A small outdoor rover needs a lid that closes the top and both sides of its electronics box, carries a 60 x 60 x 15 mm fan with a 1.21 mm finger guard and lifts straight off; one is needed a year. Measured from the middle of the half shafts' axis (x forward, z up), the chassis's outer flanges, which stand up along its floor and run up the sides of its rear wall, have inner faces at y = ±88.8 mm and the front panel's side flanges have outer faces at ±87.0, so the sides go between them; the rear ledge and the panel's top lie at z = 115.8, the rear wall's outer face at x = -179 and the panel's front at x = 85. The 9.5 mm half shafts leave at x = 0, z = 0, M3 clearance holes in the outer flanges lie at (x, z) = (-105, -14.5), (50, -14.5) and (-170.5, 52), M3 threads in the panel's flanges at (72.5, 52), and the fan's centre at (-60.5, 67.5) on the right, with holes 50 x 50 apart.

The lid has to slide into two narrow gaps and come off past shafts that stay in place. One blank of 1.21 mm 5052 sheet, laser cut and bent into a U, does this without seams. Its sides are 177 mm apart outside, which leaves 0.3 mm on each face in the 1.8 mm gaps.

So thin a gap is hard to find by eye, so the rear 58 mm of each lower edge has a 5 mm toe bent inward by 15 degrees. A 1.5 mm relief slot frees the toe from the rest of the side.

Notches 12 mm wide, open at the bottom, pass the half shafts with 1.2 mm on each side. The 4.2 mm holes take clinch nuts, so the screws enter from outside and nobody has to reach in. At the panel the thread is in the other piece, and the cover has 3.4 mm clearance holes. The fan gets a 58 mm opening and four screw holes. The same screws clamp the guard between side and fan, since the bare opening would let fingers reach the blades. Free edges are broken by 0.2 mm for the hands that lift it.

The part in FreeCAD (millimetres):

```python
"""Cover."""

import math
import FreeCAD as App
import Part
from FreeCAD import Vector

CLEAR = {2: 2.4, 3: 3.4, 4: 4.5, 5: 5.5}
CLINCH_HOLE = 4.2  # M3 self-clinching nut
BODY_REAR, BODY_FRONT, BODY_BOTTOM, BODY_TOP, COVER_HALF = -179, 85, -23, 117, 88.5
SHEET_T = 1.21  # the bends' inside radius is one thickness
EDGE_BREAK = 0.2  # brushed on to the free edges of cover and chassis
COVER_REAR, COVER_BOTTOM = BODY_REAR + 3.2, BODY_BOTTOM + 3.2
SHAFT_NOTCH = 12
TOE_L = 5
TOE_ANGLE = 15
TOE_RELIEF = 1.5
COVER_TOE = 58
COVER_TOE_AT = COVER_BOTTOM + TOE_L + 0.5
COVER_SCREWS = [(-105, BODY_BOTTOM + 8.5), (50, BODY_BOTTOM + 8.5), (BODY_REAR + 8.5, 52)]  # x and z, through the chassis's flanges
PANEL_SIDE_SCREW = (72.5, 52)
FAN_AT = (-60.5, 67.5)
FAN_OPENING = 58
FAN_PITCH = 50
OUTSIDE = 100  # y, clear of the cover's sides


def grid(pitch):
    """Four places in a rectangle about the origin."""
    return [(x * pitch[0] / 2, y * pitch[1] / 2) for x in (-1, 1) for y in (-1, 1)]


def holes(shape, places, d, depth=2 * OUTSIDE):
    """Round holes that run in from the right, at places in x and z; without a depth they go right through."""
    return shape.cut([Part.makeCylinder(d / 2, depth, Vector(x, -OUTSIDE, z), Vector(0, 1, 0)) for x, z in places])


def prism(edges, direction):
    """Extrudes the face inside a closed outline."""
    wire = Part.Wire(Part.sortEdges([edge.toShape() for edge in edges])[0])
    return Part.Face(wire).extrude(direction)


def bends(r):
    """The sheet's section at radius r about its two bends' axes, from one lower edge to the other."""
    y, z = COVER_HALF - 2 * SHEET_T, BODY_TOP - 2 * SHEET_T
    k = r * math.sqrt(0.5)
    p = [Vector(COVER_REAR, *yz) for yz in (
        (-y - r, COVER_BOTTOM), (-y - r, z), (-y - k, z + k), (-y, z + r),
        (y, z + r), (y + k, z + k), (y + r, z), (y + r, COVER_BOTTOM))]
    return [
        Part.LineSegment(p[0], p[1]),
        Part.Arc(p[1], p[2], p[3]),
        Part.LineSegment(p[3], p[4]),
        Part.Arc(p[4], p[5], p[6]),
        Part.LineSegment(p[6], p[7]),
    ]


def slot(x, z, width):
    """A notch through both sides, from below the cover up to a round end about x and z."""
    r, low = width / 2, COVER_BOTTOM - 1
    a, b, top, c, d = [Vector(px, -OUTSIDE, pz) for px, pz in (
        (x - r, low), (x - r, z), (x, z + r), (x + r, z), (x + r, low))]
    edges = [Part.LineSegment(a, b), Part.Arc(b, top, c), Part.LineSegment(c, d), Part.LineSegment(d, a)]
    return prism(edges, Vector(0, 2 * OUTSIDE, 0))


def toe_point(r, degrees, onward=0):
    """A point of the right toe's section: at radius r in its bend, then onward along the leg."""
    a = math.radians(degrees)
    return Vector(
        COVER_REAR,
        -COVER_HALF + 2 * SHEET_T - r * math.cos(a) + onward * math.sin(a),
        COVER_TOE_AT - r * math.sin(a) - onward * math.cos(a),
    )


def break_edges(shape):
    """Of the faces of a sheet, those that were cut get both their edges broken."""
    def across(edge):
        return abs(edge.Length - SHEET_T) < 0.01

    edges = [edge for face in shape.Faces if any(map(across, face.Edges)) for edge in face.Edges if not across(edge)]
    return shape.makeChamfer(EDGE_BREAK, edges)


FAN_SCREWS = [(FAN_AT[0] + x, FAN_AT[1] + z) for x, z in grid((FAN_PITCH, FAN_PITCH))]
TOE_RELIEF_AT = (COVER_REAR + COVER_TOE + TOE_RELIEF / 2, COVER_TOE_AT + SHEET_T / 2)

t, length = SHEET_T, BODY_FRONT - COVER_REAR
outer, inner = bends(2 * t), bends(t)
lower_edges = [
    Part.LineSegment(outer[0].StartPoint, inner[0].StartPoint),
    Part.LineSegment(outer[-1].EndPoint, inner[-1].EndPoint),
]
cover = prism(outer + inner + lower_edges, Vector(length, 0, 0))

# the half shafts' notches
cover = cover.cut(slot(0, 0, SHAFT_NOTCH))
# room for the toes, and their reliefs
cover = cover.cut(Part.makeBox(COVER_TOE, 2 * OUTSIDE, COVER_TOE_AT - COVER_BOTTOM, Vector(COVER_REAR, -OUTSIDE, COVER_BOTTOM)))
cover = cover.cut(slot(TOE_RELIEF_AT[0], TOE_RELIEF_AT[1], TOE_RELIEF))

# a shallow bend and a short leg on each side
toe = prism([
    Part.Arc(toe_point(2 * t, 0), toe_point(2 * t, TOE_ANGLE / 2), toe_point(2 * t, TOE_ANGLE)),
    Part.LineSegment(toe_point(2 * t, TOE_ANGLE), toe_point(2 * t, TOE_ANGLE, TOE_L)),
    Part.LineSegment(toe_point(2 * t, TOE_ANGLE, TOE_L), toe_point(t, TOE_ANGLE, TOE_L)),
    Part.LineSegment(toe_point(t, TOE_ANGLE, TOE_L), toe_point(t, TOE_ANGLE)),
    Part.Arc(toe_point(t, TOE_ANGLE), toe_point(t, TOE_ANGLE / 2), toe_point(t, 0)),
    Part.LineSegment(toe_point(t, 0), toe_point(2 * t, 0)),
], Vector(COVER_TOE, 0, 0))
cover = cover.multiFuse([toe, toe.mirror(Vector(0, 0, 0), Vector(0, 1, 0))]).removeSplitter()

cover = holes(cover, [FAN_AT], FAN_OPENING, OUTSIDE)
cover = break_edges(cover)
cover = holes(cover, COVER_SCREWS, CLINCH_HOLE)
cover = holes(cover, [PANEL_SIDE_SCREW], CLEAR[3])
cover = holes(cover, FAN_SCREWS, CLEAR[3], OUTSIDE)

result = cover
Part.show(result)
```
